Needed: the hinge pin for a steadying arm on a ship's crane. The arm swings 10° as it settles on a load, and its root straddles a bracket on the hoist.

- The arm has two 8 mm cheeks with 25 mm holes. Their outer faces are nominally 116 mm apart, but welding and paint can add up to 3 mm.
- Between the cheeks are two 15 mm bracket lugs, centred 40.5 mm each side of the middle, with bronze bushes of 25 mm bore.
- Radial load up to 32 kN, while the hoist forces a lifted arm back down, shared by the two lugs.
- The pin goes in from one side, and must come out again with hand tools on board.
- Salt air. Eight a year.

Each lug passes 16 kN to its cheek across 13.5 mm, from middle to middle. That bends the pin with 216 N m, which is 141 MPa in a 25 mm pin. 42CrMo4 carries this easily and gives the bushes a harder partner than plain steel would.

The pin is turned in one piece with a 32 mm head, 5 mm thick, that stops it against one cheek. The shank is 24.92 mm, so it slides through cheeks and bushes by hand.

The pin is plated with 12 µm of zinc and goes in greased. Left bare, 42CrMo4 would rust fast in the cheeks and not come out by hand. Paint would not do: a coat of 0.1 mm adds 0.2 mm to the diameter, where there is only 0.08 mm of play, so the pin would not slide in. The 24.92 mm is measured over the zinc, so the shank is turned to 24.90 mm before plating. The bushes will wear the zinc through in time, and there only the grease keeps rust off, so it is renewed whenever the pin is out.

Paint inside the cheeks' 25 mm holes would stop the pin just as surely. The arm's designer is asked to have them masked when the arm is painted, and they are greased with the pin.

At the other end a groove takes a standard 25 mm circlip. It lies 119 mm from the head, not 116, so that the clip still goes on when the welded root comes out wide. A 1 mm chamfer on the free end leads the pin into the bushes.

The model, in build123d:

```python
"""Arm pin."""

from build123d import *

PIN_D = 25
ARM_W = 100
ROOT_T = 8
ROOT_W = ARM_W + 2 * ROOT_T
CIRCLIP = {16: (15.2, 1, 22), 25: (23.9, 1.2, 32), 30: (28.6, 1.5, 38), 45: (42.5, 1.75, 54)}  # DIN 471: groove, thickness, outside
PIN_HEAD, PIN_PLAY, PIN_FLOAT = 5, 0.08, 3  # the float allows for stock, welding and paint


def boss(d, z0, z1, at=(0, 0), mode=Mode.ADD):
    with Locations((*at, (z0 + z1) / 2)):
        Cylinder(d / 2, abs(z1 - z0), mode=mode)


def groove(d0, d1, z0, z1):
    with Locations((0, 0, z0)):
        add(Solid.make_cylinder(d1 / 2, z1 - z0) - Solid.make_cylinder(d0 / 2, z1 - z0), mode=Mode.SUBTRACT)


def lead_in(part, size, *rims):
    """Chamfers the round edges (diameter, z)."""
    circles = part.edges().filter_by(GeomType.CIRCLE)
    chamfer([e for e in circles for d, z in rims if abs(e.radius - d / 2) < 1e-3 and (e.arc_center - Vector(0, 0, z)).length < 1e-3], size)


d = PIN_D
grip = ROOT_W
play = PIN_PLAY
knob = 0

root, thick, outside = CIRCLIP[d]
end = -grip - PIN_FLOAT - thick - 5
with BuildPart() as p:
    boss(d - play, end, 0)  # measured over 12 µm of zinc
    boss(outside, 0, PIN_HEAD + knob)
    lead_in(p, 1, (d - play, end), (outside, PIN_HEAD + knob))
    groove(root, d, -grip - PIN_FLOAT - thick - 0.1, -grip - PIN_FLOAT)
    if knob:
        groove(d - 2, outside + 1, PIN_HEAD, knob - 5)

result = p.part
```
